This is the visible curved front of a delivery robot, above its deck: it frames an advertising display and holds the front edge of the top tray, laden with 17 kg. Heights count from the deck's top and x runs rearward from the robot's middle. The deck's edge has a radius of 270 mm; a flat wall stands behind with its rear face at x −173; the display, 304 wide and 532 high, is centred at 300 with its face at x −220; and the tray's underside lies at 600, where neighbouring rims stand 16 mm high to hold spills. Guests bump into it, staff wipe it down, and 200 are made a year.

The front has to follow the deck's edge, so it is a single arc of 270 mm radius that ends where it meets the flat wall, 50° to each side. One radius over the whole width means plain rolls and no tool. DC01 of 1.2 mm rolls easily and welds to deck, wall and tray.

The window is cut while the sheet is flat, 327 mm wide and 535 high. Once rolled, it measures 308 mm straight across at the skin's outer face and 306.6 at its inner face. That leaves 1.3 mm beside the display and 1.5 mm above and below; its upper corners have a 6 mm radius. The display's face lies close behind the skin at the window's sides and 50 mm behind the curve in the middle. About 72 mm of sheet remains on each side of the window to stiffen the frame.

The skin is 616 mm high. That takes its top edge 16 mm above the tray's underside, so it is also the tray's front rim and saves a piece.

CAD program (OpenSCAD, mm):

```openscad
// Housing skin. The curved front; its top edge is the top tray's rim.

$fn = 96;

PLAN_R = 270;
PLAN_FN = 720;
SKIN_T = 1.2;
DECK_Z = 330;
TRAY_Z = [397, 647, 930];
RIM_H = 16;
WALL_X = -173;
DISPLAY_Z = 630;
OPENING_W = 308;
OPENING_H = 535;
OPENING_R = 6;
FAR = 2000;
eps = 0.01;

HOUSING_ANGLE = acos(-WALL_X / PLAN_R);  // from the front to each edge of the housing
half = asin(OPENING_W / 2 / PLAN_R);

// The face between two rays from the robot's middle, in degrees from +x.
module sector(start, end) {
    polygon([
        [0, 0],
        for (a = [start, (start + end) / 2, end]) FAR * [cos(a), sin(a)]
    ]);
}

// The material left in an upper corner of the opening, along the ray of its side.
module corner() {
    rotate([0, 0, 180 - half])
        translate([PLAN_R - 2 * SKIN_T, 0, OPENING_H])
            rotate([90, 0, 90])
                linear_extrude(3 * SKIN_T)
                    difference() {
                        translate([-eps, -OPENING_R])
                            square(OPENING_R + eps);
                        translate([OPENING_R, -OPENING_R])
                            circle(OPENING_R);
                    }
}

// The display's opening, with its upper corners rounded.
module opening() {
    difference() {
        linear_extrude(OPENING_H)
            sector(180 - half, 180 + half);
        corner();
        mirror([0, 1, 0]) corner();
    }
}

difference() {
    linear_extrude(TRAY_Z[2] + RIM_H - DECK_Z)
        intersection() {
            difference() {
                circle(PLAN_R, $fn = PLAN_FN);
                circle(PLAN_R - SKIN_T, $fn = PLAN_FN);
            }
            sector(180 - HOUSING_ANGLE, 180 + HOUSING_ANGLE);
        }
    translate([0, 0, DISPLAY_Z - OPENING_H / 2 - DECK_Z])
        opening();
}
```
